Needed: 18 a year, all for one walking robot. Each is the plain bearing opposite a servo's output, on which a sheet-metal link swings up to 45° each way.

Heights are from the seat, a flat face on the servo's back.
- Seat: an M3 threaded insert, 4 mm across and 5 mm deep, flush with the face.
- Link: aluminium sheet 1.5 mm thick, its inner face at 2 mm. The hole is 4.5 mm, widened to 5.1 mm at the outer face. Folding scatter can move the link 0.4 mm outward.
- Load: 27 N sideways at the middle of the sheet.
- The link must stay free to turn when the part is fully tight, and must not slip off.
- It is fitted and removed from outside with a hand tool. Dry indoor use, greased at assembly.

Tight in the seat yet free in the link calls for a shoulder screw. I turn it from C360 brass rod, which cuts cleanly on a small lathe and runs well, greased, against aluminium.

The shoulder is 4.4 mm across, 0.1 mm under the hole. It is 4 mm long: 2 to the link, 1.5 of sheet and 0.5 of play, so the head never clamps a link that stands 0.4 mm out. The head is 6.5 mm across and overlaps the widened hole by 0.7 mm all round. A slot 1 mm wide and 0.9 mm deep takes a plain screwdriver.

Below the shoulder, a relief 2.3 mm across and 1.2 mm long lets the shoulder seat flat. It is the weakest section: at its lower end, with no help from the seat, 27 N x 3.95 mm on 1.19 mm³ is about 90 MPa, and even soft C360 bears about 124 before it yields. The M3 thread ends at 4.5 mm, short of the insert's bottom. It gets a removable threadlocker of the kind that dries on the thread before the screw goes in, or the swinging link could work the screw loose; one that goes in wet can crack the ABS round the insert. The grease goes on the shoulder only.

The model, in build123d:

```python
"""Pivot screw. Slotted shoulder screw: the shoulder ends at z = 0, the M3 thread points down."""

from build123d import *

SHEET = 1.5
M3 = 3
PIVOT_HOLE, PIVOT_PLAY, HEAD_PLAY, LEAD_IN = 4.5, 0.1, 0.5, 0.3  # the head's play takes up the link's folding scatter
WAY_IN = 2  # seat to the link's inner face
PIVOT_D = PIVOT_HOLE - PIVOT_PLAY
PIVOT_L = WAY_IN + SHEET + HEAD_PLAY
PIVOT_HEAD_D, PIVOT_HEAD_H, PIVOT_HEAD_R = 6.5, 2, 1.2
PIVOT_THREAD_L, RELIEF_D, RELIEF_L = 4.5, 2.3, 1.2
SLOT_W, SLOT_DEPTH = 1, 0.9
UP = (Align.CENTER, Align.CENTER, Align.MIN)
DOWN = (Align.CENTER, Align.CENTER, Align.MAX)

with BuildPart() as screw:
    with Locations((0, 0, PIVOT_L)):
        Cylinder(PIVOT_HEAD_D / 2, PIVOT_HEAD_H, align=UP)
    fillet(screw.edges().group_by(Axis.Z)[-1], PIVOT_HEAD_R)
    Cylinder(PIVOT_D / 2, PIVOT_L, align=UP)
    Cylinder(RELIEF_D / 2, RELIEF_L, align=DOWN)
    with Locations((0, 0, -RELIEF_L)):
        Cylinder(M3 / 2, PIVOT_THREAD_L - RELIEF_L, align=DOWN)
    chamfer(screw.edges().group_by(Axis.Z)[0], LEAD_IN)
    with Locations((0, 0, PIVOT_L + PIVOT_HEAD_H)):
        Box(2 * PIVOT_HEAD_D, SLOT_W, SLOT_DEPTH, align=DOWN, mode=Mode.SUBTRACT)

result = screw.part
```
